This is the deck of a quadcopter: battery and payload are strapped to it, and a sensor unit sits on its nose. Positions in mm from the craft's centre, nose toward -y.

- Eight posts below, with M3 screws: (±28, ±50), (±20, 105), (±24.5, -122).
- Four rubber grommets of 6.5 mm waist, made for a 2.5 mm plate, at (±15, -89) and (±15, -110).
- A flat lead with its plug comes up at (0, -86.5).
- Two 3.4 mm battery leads, 7.2 mm apart, rise between y = 44 and 54. A pull on their plug drags them rearward.
- The load presses down with up to 97.5 N.
- The deck is level with the propellers. Stay 10 mm clear of the 254 mm discs centred at (±176, ±148).
- Needed: 500 a year, for dry air to 40 °C.

The grommets fix the thickness at 2.5 mm, so the width has to carry the load. The worst case is all 97.5 N at the middle of the 100 mm span between the inner posts: 97.5 × 100 / 4 = 2,440 N mm. The plate is left solid there and 54 mm wide, which gives 56 mm³ and 43 MPa. Fabric-based phenolic takes about 100 MPa, insulates, and lets radio signals through. It is routed from sheet.

The plate is 239 mm long and widens to about 75 mm around the inner posts. It stays more than 20 mm from the discs.

The battery leads rise through a window 33 mm wide, from y = 37 to 63. A pull on their plug lays them on its rear edge. A 0.3 mm chamfer alone can still chafe through their insulation there and short the battery. So 13 mm of self-adhesive silicone edge trim for 2.5 mm plate is fitted over that edge, centred on x = 0, before the leads go in. The two leads together are 10.6 mm across, so both lie on the trim. A 19 × 34 mm window between the grommets passes the nose lead and its plug. There are two further windows, one toward the tail and one ahead of the middle. The top edges of outline and windows are chamfered 0.3 mm, where leads and hands pass.

The model, in build123d:

```python
"""Top plate."""

from build123d import *

CLEAR = {1.6: 1.8, 2: 2.2, 2.2: 2.4, 2.5: 2.7, 3: 3.2}  # screw: clearance hole


def four(x, y):
    """The corners of a rectangle about the origin."""
    return [(-x, y), (-x, -y), (x, y), (x, -y)]


def both(points):
    """Points and their mirror images across the centre line."""
    return [(side * x, y) for x, y in points for side in (-1, 1)]


PLATE_T = 2.5
REAR_POST, FRONT_POST = (20, 105), (24.5, -122)
MID_POSTS = four(28, 50)
POSTS = [*MID_POSTS, *both([REAR_POST]), *both([FRONT_POST])]
EDGE = 0.3  # eases the cut edges that wires and hands pass
TOP_OUTLINE = [(13, 106, 4), (21, 112, 3), (26.5, 112, 3), (37.5, 58, 4), (27, 37, 8), (27, -37, 8), (37.5, -57, 4), (28, -127, 4)]
LEAD_WINDOW_END = 63  # the rear edge of the battery leads' window; 13 mm of silicone edge trim goes over it
TOP_WINDOWS = [[(11, 100, 4), (17.5, 86, 4), (8, 72, 4)], [(8, LEAD_WINDOW_END, 6), (16.5, 59, 5), (16.5, 37, 4)], [(16.5, -45, 4), (16.5, -64, 5), (8, -68, 6)]]
NOSE_Y = -99.5
NOSE_WINDOW = (19, 34)
DAMPERS = four(15, 10.5)
DAMPER_HOLE = 6.5


def outline(half, across=False):
    """A face that is symmetric about y, from the corners of its +x half; turned to lie along x if across."""
    corners = half + [(-x, y, r) for x, y, r in half[::-1] if x]
    with BuildSketch() as sketch:
        Polygon(*[(x, y) for x, y, _ in corners[::-1]], align=None)
        for x, y, r in corners:
            fillet(sketch.vertices().sort_by_distance((x, y, 0))[0], r)
    return sketch.sketch.rotate(Axis.Z, -90) if across else sketch.sketch


with BuildPart() as plate:
    extrude(outline(TOP_OUTLINE), PLATE_T)
    for window in TOP_WINDOWS:
        extrude(outline(window), PLATE_T, mode=Mode.SUBTRACT)
    # Cable way and damper holes under the nose base
    with BuildSketch():
        with Locations((0, NOSE_Y)):
            RectangleRounded(*NOSE_WINDOW, 3)
    extrude(amount=PLATE_T, mode=Mode.SUBTRACT)
    with Locations(*[(x, NOSE_Y + y) for x, y in DAMPERS]):
        Hole(DAMPER_HOLE / 2)
    chamfer(plate.edges().group_by(Axis.Z)[-1], EDGE)
    with Locations(*POSTS):
        Hole(CLEAR[3] / 2)

result = plate.part
```
